- Closes the long opening on top of a press drive's housing against dust and oil mist. It carries no load.
- Datum: centre of the two guide rails, on the housing's flat top; x along the drive.
- To be covered: a recess 672 x 52.1 with 5.5 mm corners, with the rails flush in it.
- Rail screws: button heads 10.5 across and 3.3 high, at x ±64, ±192 and ±320, y ±20.5. They stay in place when the cover comes off.
- Threads for holding it down: M3 in the rails at x 0, ±128 and ±256, y ±20.5; M3 in the housing at x ±343, y 0.
- A foam gasket below it is squeezed to 1 mm.
- Flat top: at least 35 mm to either side of the datum; the front end is 385 mm from the datum.
- 200 a year.

A flat plate does this, laser-cut from 2 mm DC01 and painted. Nothing needs bending, and at this volume a laser program replaces any tool.

The outline is 700 x 58 mm. It laps the recess by 14 mm at the ends, which leaves room for the two end screws, and by about 3 mm along the sides. The corners are rounded to 22 mm and still lap the recess's corners by 2.7 mm.

Twelve 12 mm windows let the rail screws' heads through with 0.75 mm all round. The cover can therefore come off without loosening the rails. With 1 mm of gasket and 2 mm of steel, the heads end 0.3 mm above the surface. Twelve 3.4 mm holes take the M3 screws, at most 128 mm apart, so the thin plate keeps pressing on the foam between them.

The part in build123d (millimetres):

```python
"""Slot cover. Z = 0 is its underside, 1 mm above the housing's flat top; X and Y start at the brief's datum."""

from build123d import *

CLEAR = {3: 3.4, 4: 4.5, 5: 5.5, 6: 6.6, 8: 9.0}
COVER_L = 700
COVER_W = 58
COVER_R = 22
COVER_T = 2
ROW, STATION, WINDOW_D = 20.5, 128, 12
RAIL_SCREWS = [STATION * (k - 2.5) for k in range(6)]
RAIL_TAPS = [STATION * (k - 2) for k in range(5)]
COVER_ENDS = [(s * (COVER_L / 2 - 7), 0) for s in (-1, 1)]
COVER_WINDOWS = [(u, s * ROW) for u in RAIL_SCREWS for s in (-1, 1)]
COVER_SCREWS = [(u, s * ROW) for u in RAIL_TAPS for s in (-1, 1)] + COVER_ENDS
COVER_M = 3


def cover_outline():
    with BuildSketch(mode=Mode.PRIVATE) as outline:
        RectangleRounded(COVER_L, COVER_W, COVER_R)
        with Locations(*COVER_WINDOWS):
            Circle(WINDOW_D / 2, mode=Mode.SUBTRACT)
        with Locations(*COVER_SCREWS):
            Circle(CLEAR[COVER_M] / 2, mode=Mode.SUBTRACT)
    return outline.sketch


with BuildPart() as cover:
    extrude(cover_outline(), amount=COVER_T)

result = cover.part
```
